This is the hand lever of a window latch. Turned 90° clockwise, seen from the cabin, it catches a fixed keeper and pulls the pane onto its seal. Heights are from the pane's cabin face.

- It turns in a post 18.5 mm across with a 14.3 mm bore, whose rim is at height 23.5. Two recesses in the bore, 16.1 mm across, run from -133° to -23° and from 47° to 157° (0° is to the right), with floors at 13.0. Their ends are the stops.
- A web in the post, from 6.5 to 9.0, has a 7.3 mm hole. Two disc springs on it, 14 x 7.2 x 0.5 and 1.4 mm high together, push the lever toward the cabin with 190 N. A washer and a 3.5 x 13 tapping screw hold it from behind.
- The keeper's edge is 14 mm below the pivot, its holding face at 24.3. Open, the lever must clear it. The pane may start 4 mm too far out.
- A blind passes at 41.
- Loads: 150 N at the keeper, 50 N pulling the handle inward, 100 N against a stop.
- 20,000 a year, -30 to 60 °C.

Handle, nose, hub and stops are one moulding in PA6-GF30, since the 150 N should not cross a joint between nose and hub.

With the handle up, the nose points sideways and nothing reaches more than 7.5 mm below the pivot. Turned down, the nose reaches 20 mm and laps the keeper by 6 mm. A 30° ramp on its leading side takes in up to 4.4 mm, and the flat behind it then holds. The ramp runs out at the post in an R2.5 fillet, because the nose's root is in tension there.

The hub is 14.1 mm across, with a 7 mm stem inside for the screw. Two dogs, 20° wide, run down the hub to 13.2, so a push on the handle spreads over 10.3 mm of height. An R0.8 fillet joins hub and dogs to the lever.

The handle reaches 68 mm up. It is 9 mm thick but hollow behind, with 2.4 mm walls. Its face is at 30.5, well short of the blind, and fingers have 21 mm behind it.

CAD program (FreeCAD, mm):

```python
"""Lever. The origin is on the pivot at the pane's cabin face, z toward the cabin. Drawn open: handle up, nose to the right."""

import FreeCAD as App
import Part
from FreeCAD import Vector
from math import cos, radians, sin, tan

DRAFT = 1
PILOT = 2.9
POST_D = 18.5  # behind the lever
LEVER_FACE = 30.5
LEVER_T = 6.2
WEB_FROM = 6.5
WEB_T = 2.5
DISC_FITTED = 0.7
HUB_D = 14.1
HUB_BORE = 10.4
HUB_FLOOR = 26
STEM_D = 7
HUB_ROOT = 0.8  # the fillet round hub and dogs; the post ends below it
DOG_AT, DOG_ANGLE, DOG_D, DOG_FLOOR, DOG_GAP = -33, 20, 15.9, 13, 0.2  # clear of the nose's root
LEVER_EDGE = 1.2
LEVER_OUTLINE = [  # x, y and corner radius, about the pivot
    (20, -6, 1.5), (20, 5, 2), (16.5, 9, 1), (9, 2.5, 1.5), (-5, 13, 16),
    (-6.5, 68, 3.4), (-14, 68, 3.4), (-15.5, 11, 14), (-4, -7.5, 5)]
GRIP_FROM, GRIP_T, GRIP_WALL = 11, 9, 2.4
RAMP_CREST, RAMP_ANGLE, RAMP_ROOT = 1.6, 30, 2.5
LEVER_BACK = LEVER_FACE - LEVER_T
WEB_TOP = WEB_FROM + WEB_T
HUB_END = WEB_TOP + 2 * DISC_FITTED


def rounded_outline(corners):
    """A polygon of (x, y, radius) corners."""
    arcs = []
    for i, (x, y, radius) in enumerate(corners):
        corner = Vector(x, y, 0)
        before = Vector(*corners[i - 1][:2], 0) - corner
        after = Vector(*corners[(i + 1) % len(corners)][:2], 0) - corner
        before.normalize()
        after.normalize()
        inward = before + after
        inward.normalize()
        half = before.getAngle(after) / 2
        reach = radius / tan(half)
        arcs.append((
            corner + before * reach,
            corner + inward * (radius / sin(half) - radius),
            corner + after * reach))
    edges = []
    for i, (start, middle, end) in enumerate(arcs):
        edges.append(Part.LineSegment(arcs[i - 1][2], start).toShape())
        edges.append(Part.Arc(start, middle, end).toShape())
    return Part.Wire(edges)


def sector(radius, start, end):
    first, middle, last = [
        Vector(radius * cos(radians(a)), radius * sin(radians(a)), 0) for a in (start, (start + end) / 2, end)]
    return Part.Wire([
        Part.Arc(first, middle, last).toShape(),
        Part.LineSegment(last, Vector(0, 0, 0)).toShape(),
        Part.LineSegment(Vector(0, 0, 0), first).toShape()])


def drafted(d, length, z, down=False):
    """A pin or cored hole of that mean diameter, which narrows away from z by half the usual draft."""
    lean = length / 2 * tan(radians(DRAFT / 2))
    return Part.makeCone(d / 2 + lean, d / 2 - lean, length, Vector(0, 0, z), Vector(0, 0, -1 if down else 1))


def prism(wire, height, taper):
    end = wire.makeOffset2D(-height * tan(radians(taper))).translated(Vector(0, 0, height))
    return Part.makeLoft([wire, end], True, True)


def level_face(shape, z):
    """The horizontal face at that height."""
    return [
        f for f in shape.Faces
        if isinstance(f.Surface, Part.Plane)
        and abs(f.Surface.Axis.z) > 0.9999
        and abs(f.CenterOfMass.z - z) < 0.001][0]


parting, back = LEVER_FACE - LEVER_EDGE, LEVER_BACK
outline = rounded_outline(LEVER_OUTLINE)
beyond = Part.makePlane(200, 200, Vector(-100, GRIP_FROM, 0))
grip = Part.Face(outline).common(beyond).Faces[0].OuterWire

# Drawn face down, so that every wall tapers toward the pane
rim = Part.Face(outline).extrude(Vector(0, 0, -LEVER_EDGE))
rim = rim.makeFillet(
    LEVER_EDGE - 0.05, [e for e in rim.Edges if abs(e.CenterOfMass.z + LEVER_EDGE) < 0.001])

# Only the grip has the full depth
low, high = parting - back, GRIP_T
lean = tan(radians(DRAFT))
step = Part.Face(Part.makePolygon([
    Vector(-50, -50, low),
    Vector(-50, GRIP_FROM + low * lean, low),
    Vector(-50, GRIP_FROM + high * lean, high),
    Vector(-50, -50, high),
    Vector(-50, -50, low),
])).extrude(Vector(100, 0, 0))
lever = rim.fuse(prism(outline, GRIP_T - LEVER_EDGE, DRAFT).cut(step))
lever = lever.mirror(Vector(0, 0, parting / 2), Vector(0, 0, 1))

pocket = grip.makeOffset2D(-GRIP_WALL).translated(Vector(0, 0, LEVER_FACE - GRIP_T))
lever = lever.cut(prism(pocket, GRIP_T - GRIP_WALL - 1, DRAFT))

# A ramp under the nose rides onto the keeper and draws the pane in; the flat behind it holds
ramp = Part.makeBox(2 * POST_D, POST_D, LEVER_T, Vector(0, -POST_D, -LEVER_T))
ramp = ramp.rotated(Vector(0, 0, 0), Vector(1, 0, 0), -RAMP_ANGLE)
ramp = ramp.translated(Vector(0, RAMP_CREST, back))
ramp = ramp.cut(drafted(POST_D, 2 * LEVER_T, LEVER_FACE, down=True))
# It runs out at the post in a fillet, since the nose's root is in tension there
ellipses = [e for e in ramp.Edges if isinstance(e.Curve, Part.Ellipse)]
ramp = ramp.makeFillet(RAMP_ROOT, [max(ellipses, key=lambda e: e.CenterOfMass.z)])
lever = lever.cut(ramp)
underside = level_face(lever, back)

# Two dogs run down the hub to just above the floors of their recesses; a hard push seats them before the springs go flat
dog_length = back - DOG_FLOOR - DOG_GAP
dog_root = sector(DOG_D / 2, DOG_AT - DOG_ANGLE / 2, DOG_AT + DOG_ANGLE / 2)
dog_end = dog_root.makeOffset2D(-dog_length * tan(radians(DRAFT / 2)), 2)
dog = Part.makeLoft([
    dog_root.translated(Vector(0, 0, back)),
    dog_end.translated(Vector(0, 0, back - dog_length)),
], True, True)
# The hub runs in the post and bears on the springs
hub = (
    drafted(HUB_D, back - HUB_END, back, down=True)
    .fuse(dog)
    .fuse(dog.rotated(Vector(0, 0, 0), Vector(0, 0, 1), 180))
    .fuse(Part.makeCylinder(POST_D, LEVER_EDGE, Vector(0, 0, back)))
)
# Their root is filleted as far as the underside reaches
seat = level_face(hub, back)
root = [w for w in seat.Wires if not w.isSame(seat.OuterWire)][0]
hub = hub.makeFillet(HUB_ROOT, root.Edges)
hub = hub.common(underside.extrude(Vector(0, 0, -back)))

# The stem inside the hub passes the web and takes the screw
lever = (
    lever.fuse(hub)
    .cut(drafted(HUB_BORE, HUB_FLOOR - HUB_END, HUB_END))
    .fuse(drafted(STEM_D, HUB_FLOOR - WEB_FROM, HUB_FLOOR, down=True))
)
lever = lever.makeFillet(0.6, level_face(lever, HUB_FLOOR).Edges)
lever = lever.cut(drafted(PILOT, HUB_FLOOR - WEB_FROM, WEB_FROM))

result = lever
Part.show(result)
```
